This part closes the top of a vial carrier's frame and carries its slide screw. Datum: x from the frame's middle, z forward, y down from this part's upper face.

- Rear wall: its back face is at z = 45, with M3 nuts at x = −100, −40 and 84, y = 10.
- End walls: their tabs lie on top, with 5 mm rivets at (x, z) = (143, 81.5), (−140, 81.5) and (−140, 95).
- Host: M4 screws at (130.5, 86.5), which needs a thread here, and at (−129.5, 89.5), which passes through.
- Two bearing blocks hang below on 2.9 mm screws with 5.5 mm heads, at x = −68.5, −48, 116 and 136.5, z = 53.5 and 73.5. It must also be possible to hang them with the screws already started.
- The slide screw's pulley, 22.4 mm across, turns at x = 143 to 151.2 about y = 11.5, z = 63.5. Its rim rises to y = 0.3, so this part must stay clear of it.

The unit weighs 2.2 kg, stands on a deck and is held here; the slide screw pushes 30 N along x. Room: x ±153, z up to 112, 20 mm above. Solvent drips. 4,000 a year.

The plate spans 260 mm between the host's screws and must stay flat over the slide screw. I take 1.21 mm stainless 304, laser cut and folded: it stands the drips without a coating and needs no tool of its own.

A flat strip 65 mm deep has a second moment of only 65 × 1.21³ / 12 = 10 mm⁴. So most of the front edge is folded up into a rail 13 mm high, whose upright alone has over 200, with a lip folded back from its top. The lip is bent first, while the brake can still reach it.

A rear flange drops behind the wall and takes the three M3 screws. Each block screw gets a keyhole: its 5.5 mm head passes the 6 mm round, and its shank slides 6.5 mm along a 3.2 mm slot. One 5.4 mm hole takes an M4 clinch nut; the other passes the host's screw. An 81 × 45.5 mm window stays open. The cut edges are brushed.

CAD program (CadQuery, mm):

```python
"""Top plate. With the window, the keyholes of the bearing blocks, and the rail along its front."""

import math
import cadquery as cq

SHEET = 1.21
BEND = 1.6
KNEE = BEND + SHEET  # outside radius of a bend
M3_CLEAR = 3.4
CLINCH_M4 = 5.4
RIVET_D = 5
BODY_HALF = 152  # the plate and its rail end here at +x, short of the end wall's bend
REAR = 45
FRONT = 110
STEP_Z = 77
WALL_TOP_X = (-114, 102)
RAIL_X, RAIL_Y, RAIL_Z, RAIL_NOTCH = (-110, 152), -13, 102, (120, 124.5)
TOP_END = 141
WINDOW = (-33, 48, 50.5, 96)
TOP_HOLE = (-116, 75)
RIVETS = ((143, 81.5), (-140, 81.5), (-140, 95))  # x, z
MOUNTS = ((130.5, 86.5), (-129.5, 89.5))  # x, z of the host's M4 screws
TOP_SCREWS_X, TOP_SCREW_Y = (-100, -40, 84), 10
X_SCREW = (11.5, 63.5)
BLOCK_X = (-68.5, 136.5)  # each block's outer pair of screws
BLOCK_SCREWS = [(x, y) for x in (0, -20.5) for y in (-10, 10)]


def at_y(y):
    """A workplane across y: it draws x and z, and extrudes toward -y."""
    return cq.Workplane("XZ", origin=(0, y, 0))


def at_z(z):
    return cq.Workplane("XY", origin=(0, 0, z))


def patch(plane, u0, u1, v0, v1):
    """A rectangle of sheet between limits."""
    return plane.moveTo((u0 + u1) / 2, (v0 + v1) / 2).rect(abs(u1 - u0), abs(v1 - v0)).extrude(SHEET)


def discs(plane, places, d):
    return plane.pushPoints(places).circle(d / 2).extrude(SHEET)


def fold(x0, x1, corner, one, other):
    """A right-angle bend along an outer corner (y, z); its legs leave that corner toward one in y and other in z."""
    y, z = corner
    cy, cz = y + one * KNEE, z + other * KNEE
    k = math.sqrt(0.5)
    return (
        cq.Workplane("YZ", origin=(x0, 0, 0))
        .moveTo(y, cz)
        .threePointArc((cy - one * KNEE * k, cz - other * KNEE * k), (cy, z))
        .lineTo(cy, z + other * SHEET)
        .threePointArc((cy - one * BEND * k, cz - other * BEND * k), (y + one * SHEET, cz))
        .close()
        .extrude(x1 - x0)
    )


BLOCK_PLACES = [(at + side * x, X_SCREW[1] + y) for at, side in zip(BLOCK_X, (-1, 1)) for x, y in BLOCK_SCREWS]

back, left, right = REAR - SHEET, WALL_TOP_X[0], WALL_TOP_X[1] - 2

plate = (
    at_y(SHEET)
    .polyline([
        (left, back + KNEE), (right, back + KNEE), (right, back + KNEE + 1), (right + 1.6, back + KNEE + 1), (right + 1.6, REAR), (TOP_END, REAR),
        (TOP_END, STEP_Z), (BODY_HALF, STEP_Z), (BODY_HALF, FRONT - KNEE), (RAIL_X[0], FRONT - KNEE), (RAIL_X[0], FRONT - KNEE - 1),
        (RAIL_X[0] - 1.6, FRONT - KNEE - 1), (RAIL_X[0] - 1.6, FRONT), (-148, FRONT), (-148, STEP_Z), (-137, STEP_Z), (-137, 67), (left, 67),
    ])
    .close()
    .extrude(SHEET)
)
for x, z, r in (
    (TOP_END, REAR, 1),
    (RAIL_X[0], FRONT - KNEE - 1, 0.7),
    (RAIL_X[0] - 1.6, FRONT - KNEE - 1, 0.7),
    (-148, FRONT, 1),
    (-137, 67, 1),
):
    plate = plate.edges(cq.selectors.NearestToPointSelector((x, SHEET / 2, z))).fillet(r)

plate = (
    plate
    .cut(patch(at_y(SHEET), *WINDOW).edges("|Y").fillet(3))
    .cut(patch(at_y(SHEET), -143, -133, 103.5, 107).edges("|Y").fillet(1))
    .cut(discs(at_y(SHEET), [TOP_HOLE], 2))
    .cut(discs(at_y(SHEET), [(x - 6.5, z) for x, z in BLOCK_PLACES], 6))
    .cut(at_y(SHEET).pushPoints([(x - 6.5 / 2, z) for x, z in BLOCK_PLACES]).slot2D(6.5 + 3.2, 3.2).extrude(SHEET))
    .cut(discs(at_y(SHEET), RIVETS, RIVET_D))
    .cut(discs(at_y(SHEET), MOUNTS, CLINCH_M4))
)

# rear flange
flange = (
    patch(at_z(back), left, right, KNEE, 17)
    .edges("|Z and >Y")
    .fillet(2)
    .cut(discs(at_z(back), [(x, TOP_SCREW_Y) for x in TOP_SCREWS_X], M3_CLEAR))
)
plate = plate.union(fold(left, right, (0, back), 1, 1)).union(flange)

# rail
rail = patch(at_z(FRONT - SHEET), RAIL_X[0], BODY_HALF, SHEET - KNEE, RAIL_Y + KNEE).cut(
    patch(at_z(FRONT - SHEET), *RAIL_NOTCH, RAIL_Y, RAIL_Y + KNEE + 2)
)
plate = plate.union(fold(RAIL_X[0], BODY_HALF, (SHEET, FRONT), -1, -1)).union(rail)
for a, b in ((RAIL_X[0], RAIL_NOTCH[0]), (RAIL_NOTCH[1], BODY_HALF)):
    lip = patch(at_y(RAIL_Y + SHEET), a, b, RAIL_Z, FRONT - KNEE).edges("|Y and <Z").fillet(1)
    plate = plate.union(fold(a, b, (RAIL_Y, FRONT), 1, -1)).union(lip)

result = plate
```
